Job: hold a chain sheave under the head beam of a rising mast. Two per truck, 600 a year.

Datum is the lower front edge of the beam, which is 57 mm high. The sheave's axis lies 54 mm forward and 65 mm below it. The sheave turns on a separate pin with a 30 mm spigot, 12 mm long, which is welded into your part. The pin's shoulder sits 16 mm beside the middle of the chain.

The chain runs over the sheave and pulls down with up to 8.7 kN when the hydraulics reach relief pressure. Its outside stands 67.5 mm from the axis. If it goes slack it must not jump off, so an M12 screw has to cross just above it, carried by your part. The chain's anchor on the carriage comes up to 82 mm below the axis. Its other anchor, on the fixed mast, comes up to 41 mm below the axis when the mast is down.

The pull acts 54 mm ahead of the beam and beside the part, so it both bends and twists it. I use a single S355 plate 19.05 mm thick, plasma-cut and set on edge against the beam's front face.

It meets the beam over 49 mm of height. Bending there is 8.7 kN × 54 mm on 7.7 cm³, about 61 MPa. The chain's middle is 25.5 mm from the middle of the plate, and the twist adds about 48 MPa of shear. A thinner plate would suffer mostly from the twist.

The plate stops 8 mm short of the beam's top, which leaves a ledge for the weld. A 30 mm hole takes the pin's spigot. An M12 thread 76 mm above the axis holds the keeper screw 2.5 mm clear of the chain. The plate ends 32 mm below the axis, 9 mm above the nearer of the chain's anchors, and its free corners are rounded.

The part in build123d (millimetres):

```python
"""Sheave plate, drawn flat: x runs to the rear, y up and z through its thickness. The beam's lower front edge lies at x = 213.6, y = 1348."""

from build123d import *

T19 = 19.05
PITCH = {3: 0.5, 4: 0.7, 5: 0.8, 6: 1, 8: 1.25, 10: 1.5, 12: 1.75, 16: 2, 20: 2.5}
UP = (0, 0, 1)
DOWN = (0, 0, -1)
RISE = 220
RAIL_D = 101.6
INNER_Y = 112
INNER_BACK = INNER_Y + RAIL_D
ROLLER = (30, 75.4, 20)  # a mast roller's bore, outside and width; the sheave's pin has the same 30 mm spigot
HEAD_H = 57.15
HEAD_Z = 1128 + RISE
LINK_R = 7.5
SHEAVE_Y, SHEAVE_Z, SHEAVE_R = 160, 1063 + RISE, 60
CHAIN_KEEPER_Z = SHEAVE_Z + SHEAVE_R + LINK_R + 8.5  # an M12 screw, 2.5 over the chain


def at(point, axis=UP, x_dir=None):
    """The place whose z runs along axis through point."""
    return Location(Plane(origin=point, z_dir=axis, x_dir=x_dir))


def rod(d, z0, z1, place=Location(), mode=Mode.ADD):
    with Locations(place * Location((0, 0, (z0 + z1) / 2))):
        Cylinder(d / 2, abs(z1 - z0), mode=mode)


def bore(d, z0, z1, place=Location()):
    rod(d, z0, z1, place, Mode.SUBTRACT)


def outline(*corners):
    """A sketch through corners (x, y) or (x, y, radius)."""
    with BuildSketch() as s:
        with BuildLine():
            Polyline(*[c[:2] for c in corners], close=True)
        make_face()
        for c in corners:
            if len(c) == 3:
                fillet(s.vertices().sort_by_distance((*c[:2], 0))[0], c[2])
    face = s.face()
    return face if face.normal_at().Z > 0 else -face


def drilled(d, spots, depth, along=DOWN, **more):
    """Through holes that start at spots."""
    return [dict(at=p, along=along, d=d, depth=depth, **more) for p in spots]


def tapped(m, spots, depth, along=DOWN, blind=False, pitch=None):
    return drilled(m, spots, depth, along, pitch=pitch or PITCH[m], blind=blind)


def holes(table):
    for h in table:
        place = at(h["at"], h["along"])
        bore(h["d"], 0, h["depth"], place)
        if h.get("blind") and "pitch" in h:
            bore(h["d"] - h["pitch"], 0, h["depth"] + 3 * h["pitch"], place)
        if "countersink" in h:
            with Locations(place):
                Cone(h["countersink"] / 2, 0, h["countersink"] / 2, align=(Align.CENTER, Align.CENTER, Align.MIN), mode=Mode.SUBTRACT)


SHEAVE_PLATE_HOLES = drilled(ROLLER[0], [(SHEAVE_Y, SHEAVE_Z, T19)], T19) + tapped(12, [(SHEAVE_Y, CHAIN_KEEPER_Z, T19)], T19)

y0, z0 = SHEAVE_Y - 32, SHEAVE_Z - 32
with BuildPart() as p:
    extrude(outline((y0, z0, 30), (SHEAVE_Y + 28, z0, 25), (INNER_BACK, HEAD_Z - 15), (INNER_BACK, HEAD_Z + HEAD_H - 8), (y0, HEAD_Z + HEAD_H - 8, 40)), T19)
    holes(SHEAVE_PLATE_HOLES)

result = p.part
```
